Two motors lie side by side in the head of a wheelchair arm, and one turns a worm that lifts the boom. One part must hold both motors and the worm. x runs along the motors, z 0 is their axes' height, y 0 the middle, mm.
- Lifting motor at y 12: 22 across, face at x 20, pilot 12 × 1.8, M2 holes on radius 9.5.
- Worm on the same axis: 17.5 across, x −9 to 8.5. Front bush 12 across, x 11 to 17. Thrust bearing 12 × 4.5 behind the worm, closed by a screwed cap.
- Worm wheel: 53.5 across, 10 wide, axis 32.5 below.
- Feed motor at y −12: 22 across, body from x 13 forward, square head behind that.
- Cheeks: plastic, 51 apart, 7 thick, may be pocketed 3.5 deep.
- Three thin cables pass at y 0, z −13, in an 8 mm rubber bush.
- Worm thrust 720 N; torque on the head 18 N m.
- Ten needed yearly.

The cheeks turn on the wheel's shaft, so the worm's 720 N must return to that shaft through them. It should enter the plastic only at the block's flanks, not at the worm's bearings. So the block is a frame round the worm, in 6061, and the cap closes its back. The frame is 15.8 mm high while the worm's bore is 18.6 mm. The bore therefore breaks out above and below, and the wheel enters from beneath. The thinner side wall is 3.4 mm, and 1.2 where a motor screw passes. About 54 mm² of it is left: 360 / 54 = 7 MPa. Four M2.5 screws hold the cap, with 180 N each.

One reamed 12 mm bore takes both the worm's front bush and the motor's pilot, so they line up without setting. The bores are made first, in the solid, because only 1.75 mm is left between those of the two motors. The feed motor slides into its bore and is held by an M4 set screw.

The foot, 14.5 × 33.2 mm, enters both cheeks by 3.5 mm. These flanks pass on the 720 N, which at the wheel's pitch radius of 25 mm is the 18 N m, and two M3 screws a side only hold them in.

The model, in FreeCAD:

```python
"""Drive block. Holds both motors, and is let into both cheeks; with its cap it is a closed frame round the worm. x lies along the motors"""

import FreeCAD as App
import Part
from FreeCAD import Vector
from math import cos, radians, sin

PITCH = {2: 0.4, 2.5: 0.45, 3: 0.5, 4: 0.7, 5: 0.8, 6: 1, 16: 1.5, 20: 1.5}
CHEEK_IN = 25.5
LEAD_IN = 0.4
WORM_ENDS = (-9, 8.5)
THRUST_BEARING = (6, 12, 4.5)
NECK_BUSH = (10, 12, 7)
WORM_WINDOW, FRAME_Z, FRAME_HALF, FRAME_BORE, DRIVE_KEY, KEY_R = (WORM_ENDS[0] - THRUST_BEARING[2], 11), (-7.6, 8.2), 12.7, 18.6, 3.5, 3.1
CAP_SPIGOT = 1.5
CAP_SCREW_AT = (10.3, 5.2)
PITCH_SCREW_ANGLES = (0, 60, 120, 180)
DRIVE_Y = 12
DRIVE_FACE = 20
DRIVE_END = 38
BEVEL_AT = 2
MOTOR_D = 22
DRIVE_FOOT = 23.5
DRIVE_Z = (-19, 14.2)
MOTOR_SCREW_R = 9.5
CABLE_BUSH, CABLE_BUSH_Z = (5.5, 8, 15), -13.2  # it grips the cables, and stands proud where they bend
DRIVE_SCREWS = [(33.5, 11), (33.5, -15)]
DRIVE_SET = 27.5
UP = Vector(0, 0, 1)
AHEAD = Vector(1, 0, 0)
BACK = Vector(-1, 0, 0)
SIDES = (1, -1)


def polar(r, angle, centre=(0, 0)):
    return centre[0] + r * cos(radians(angle)), centre[1] + r * sin(radians(angle))


def upright(points, z0, z1):
    """Extrudes a plan view from z0 to z1."""
    corners = [Vector(x, y, z0) for x, y in points]
    return Part.Face(Part.makePolygon(corners + corners[:1])).extrude(Vector(0, 0, z1 - z0))


def holes(places, way, d, depth, tap=False, through=True):
    """Drilled holes. A blind thread has three pitches of core hole under it."""
    tools = []
    for place in places:
        tools.append(Part.makeCylinder(d / 2, depth, Vector(*place), way))
        if tap and not through:
            tools.append(Part.makeCylinder((d - PITCH[d]) / 2, depth + 3 * PITCH[d], Vector(*place), way))
    return tools


def seat(d, at, way, depth):
    """A milled, flat-bottomed bore with a lead-in."""
    bore = Part.makeCylinder(d / 2, depth, Vector(*at), way)
    return bore.fuse(Part.makeCone(d / 2 + LEAD_IN, d / 2, LEAD_IN, Vector(*at), way))


def on_side(points, y):
    return [(x, y, z) for x, z in points]


DRIVE_FRONT, FRAME_BACK = BEVEL_AT + MOTOR_D / 2, WORM_WINDOW[0] - CAP_SPIGOT
PITCH_MOTOR_SCREWS = [polar(MOTOR_SCREW_R, a, (DRIVE_Y, 0)) for a in PITCH_SCREW_ANGLES]
PITCH_SCREW_SEAT = DRIVE_FACE - 4
CAP_SCREWS = [(DRIVE_Y + side * CAP_SCREW_AT[0], level * CAP_SCREW_AT[1]) for side in SIDES for level in SIDES]


def along_drive(points, x):
    return [(x, y, z) for y, z in points]


wall, flank = WORM_WINDOW[1], CHEEK_IN + DRIVE_KEY
right = [(DRIVE_FRONT, DRIVE_Y - FRAME_HALF), (DRIVE_FRONT, -CHEEK_IN), (DRIVE_END, -CHEEK_IN)]

pad = Part.makeBox(DRIVE_END - DRIVE_FOOT, 2 * flank, DRIVE_Z[1] - DRIVE_Z[0], Vector(DRIVE_FOOT, -flank, DRIVE_Z[0]))
frame = upright([(DRIVE_END, flank), (FRAME_BACK, flank), (FRAME_BACK, DRIVE_Y - FRAME_HALF), *right], *FRAME_Z)
top = upright([(DRIVE_END, CHEEK_IN), (wall, CHEEK_IN), (wall, DRIVE_Y - FRAME_HALF), *right], FRAME_Z[1], DRIVE_Z[1] - 1.2)

# the key's inner corner is rounded with KEY_R
key_points = [(-KEY_R, 0), (-4, 0), (-4, -1), (1, -1), (1, 4), (0, 4), (0, KEY_R)]
corners = [Vector(DRIVE_FOOT + x, CHEEK_IN, FRAME_Z[1] + z) for x, z in key_points]
x, z = polar(KEY_R, -45, (DRIVE_FOOT - KEY_R, FRAME_Z[1] + KEY_R))
arc = Part.Arc(corners[-1], Vector(x, CHEEK_IN, z), corners[0]).toShape()
key = Part.Face(Part.Wire(Part.makePolygon(corners).Edges + [arc])).extrude(Vector(0, DRIVE_KEY, 0))

drive = pad.multiFuse([frame, top, key]).removeSplitter()

cuts = holes([(DRIVE_END, -DRIVE_Y, 0)], BACK, MOTOR_D, DRIVE_END - DRIVE_FRONT)
cuts += holes([(DRIVE_END, DRIVE_Y, 0)], BACK, MOTOR_D + 0.5, DRIVE_END - DRIVE_FACE, through=False)
cuts += holes([(DRIVE_END, 0, CABLE_BUSH_Z)], BACK, CABLE_BUSH[1] - 0.1, DRIVE_END - DRIVE_FOOT)
cuts.append(seat(FRAME_BORE, (FRAME_BACK, DRIVE_Y, 0), AHEAD, wall - FRAME_BACK))
cuts += holes([(wall, DRIVE_Y, 0)], AHEAD, NECK_BUSH[1], DRIVE_FACE - wall)  # the same bore takes the worm's bush and the motor's pilot
cuts += holes(along_drive(PITCH_MOTOR_SCREWS, FRAME_BACK), AHEAD, 4, PITCH_SCREW_SEAT - FRAME_BACK, through=False)
cuts += holes(along_drive(PITCH_MOTOR_SCREWS, DRIVE_FACE), BACK, 2.2, DRIVE_FACE - PITCH_SCREW_SEAT)
cuts += holes(along_drive(CAP_SCREWS, FRAME_BACK), AHEAD, 2.5, 7, tap=True, through=False)
cuts += holes([(DRIVE_SET, -DRIVE_Y, DRIVE_Z[0])], UP, 4, 9, tap=True)
for side in SIDES:
    cuts += holes(on_side(DRIVE_SCREWS, side * flank), Vector(0, -side, 0), 3, 7.5, tap=True, through=False)

for tool in cuts:
    drive = drive.cut(tool)

result = drive.removeSplitter()
Part.show(result)
```
